- Ten of these hold the deck of a small quadcopter 28 mm above its floor, and carry the clamping between them.
- Below: a 3 mm laminate floor with a 3.3 mm hole. An M3 screw comes up 5 mm into the part.
- Above: a 2 mm polycarbonate deck with a 3.3 mm hole. An M3 screw comes down 6 or 7 mm into the part.
- Each screw is tightened to 0.15 N m, which pulls with about 250 N. Polycarbonate should not be pressed with more than about 14 MPa for long, or it crazes.
- Room: a circle of 7 mm. The wall beside it can be shaped to keep it from turning.
- Yearly need: 2,000.

Pressure on the deck sets the width. A 6 mm hexagon bar with its corners chamfered by 0.5 ends in a face 5.9 mm across. Less the deck's hole, that is 19 mm², and 250 N gives 13 MPa. A 5 mm bar would give about 27.

Hexagon bar also brings flats, by which the wall can hold the part while either screw is tightened. Over its corners it measures 6.9 mm and just fits the room.

The bar is aluminium 6061-T6, faced to 28 mm, so the only turned surfaces are the ends and their chamfers. A 2.5 mm bore goes right through and is tapped M3 for 9 mm from each end, 2 mm more than the longest screw needs. Small chamfers at the thread mouths help the screws to start. The part is then anodised.

The part in CadQuery (millimetres):

```python
"""Long standoff."""

import math
import cadquery as cq

ROOM_H = 28
PILLAR_AF, PILLAR_THREAD, PILLAR_BORE, PILLAR_CHAMFER, PILLAR_MOUTH = 6, 9, 2.5, 0.5, 0.15  # hexagon bar
PILLAR_CORNERS = PILLAR_AF / math.cos(math.radians(30))
LONG_L = ROOM_H

length = LONG_L

face, over = PILLAR_CORNERS / 2 - PILLAR_CHAMFER, PILLAR_CHAMFER + 0.1
foot = [(face, 0), (face + over, over)]
pillar = (
    cq.Workplane("XZ")
    .polyline([(0, 0), *foot, (face + over, length - over), (face, length), (0, length)])
    .close()
    .revolve(360, (0, 0), (0, 1))
    .intersect(cq.Workplane("XY").polygon(6, PILLAR_CORNERS).extrude(length))
    .faces(">Z").workplane().hole(PILLAR_BORE)
    .faces(">Z").workplane().hole(3, PILLAR_THREAD)
    .faces("<Z").workplane().hole(3, PILLAR_THREAD)
    .faces("<Z or >Z").edges(cq.selectors.RadiusNthSelector(0)).chamfer(PILLAR_MOUTH)
)

result = pillar
```
